Each lower arm of the robot is two parallel plates, 6 mm thick with 52 mm between them. Design the spacer that joins them along their edges and makes one stiff beam of the two.

Take the shoulder pin as datum, x along the arm. One spacer is centred at (285, 42), near the upper edge at y = 50; the other at (245, -34), near the lower edge at y = -42. A cylinder moves between the plates above the arm and comes down to y = 68.

The outer plate has a row of nine holes for M5 screws at 41 mm pitch, centred on the spacer. The inner plate has three, at the middle and 164 mm to each side. When the claw is knocked sideways, the plates try to slide along each other with about 780 N. It is outdoors in all weathers. Four per robot, 120 a year.

The plates need a flat face to pull against and threads along a straight line, which a length of rectangular bar gives with sawing, milling to width, drilling and tapping. Flat bar comes 50 or 60 mm wide, not 52, so 60 × 12 is taken and its two narrow faces are milled flat and parallel, 52 mm apart. It is 6061-T6, anodised against the weather.

The section is 12 × 52 mm. The 52 sets the gap. The 12 leaves 3.5 mm of metal on each side of an M5 thread, and keeps the bar 2 mm inside the plate's edge in both places. Its upper face is 20 mm clear of the cylinder.

Nine holes at 41 mm span 328 mm, and 15 mm beyond the last one at each end makes 358 mm. Threads are 12 mm deep from both faces: nine on one, three on the other.

The three inner screws are the weak row. Even if one bar took all 780 N, each would carry about 260 N, which clamping alone can hold.

CAD program (build123d, mm):

```python
"""Long arm bar. The origin is its own middle, not the shoulder pin; x runs along the arm, and +z faces the outer plate."""

from build123d import *

PITCH = {3: 0.5, 4: 0.7, 5: 0.8, 6: 1, 8: 1.25, 10: 1.5, 16: 2}
ARM_GAP = 52
BAR_T, BAR_END = 12, 15
LONG_BAR = (9, 41, 4)
UP = (0, 0, 1)
DOWN = (0, 0, -1)
AHEAD = (1, 0, 0)
LEFT = (0, 1, 0)
HANGING = (Align.CENTER, Align.CENTER, Align.MAX)


def aim(point, way):
    """A place at the point, with its z along the way."""
    return Location(Plane(point, x_dir=LEFT if abs(way[1]) < 0.5 else AHEAD, z_dir=way))


def drill(d, depth, points, way=UP):
    """Holes in the open part; their mouths lie at the points and look along the way."""
    with Locations(*[aim(p, way) for p in points]):
        Cylinder(d / 2, depth, align=HANGING, mode=Mode.SUBTRACT)


def tap(d, depth, points, way=UP):
    """Blind threads, drilled two pitches deeper."""
    drill(d, depth, points, way)
    drill(round(d - PITCH[d], 1), depth + 2 * PITCH[d], points, way)


def bar_screws(bar, inner):
    count, pitch, every = bar
    return [(k - (count - 1) / 2) * pitch for k in range(0, count, every if inner else 1)]


bar = LONG_BAR

with BuildPart() as part:
    Box((bar[0] - 1) * bar[1] + 2 * BAR_END, BAR_T, ARM_GAP)
    tap(5, 12, [(x, 0, ARM_GAP / 2) for x in bar_screws(bar, inner=False)])
    tap(5, 12, [(x, 0, -ARM_GAP / 2) for x in bar_screws(bar, inner=True)], DOWN)

result = part.part
```
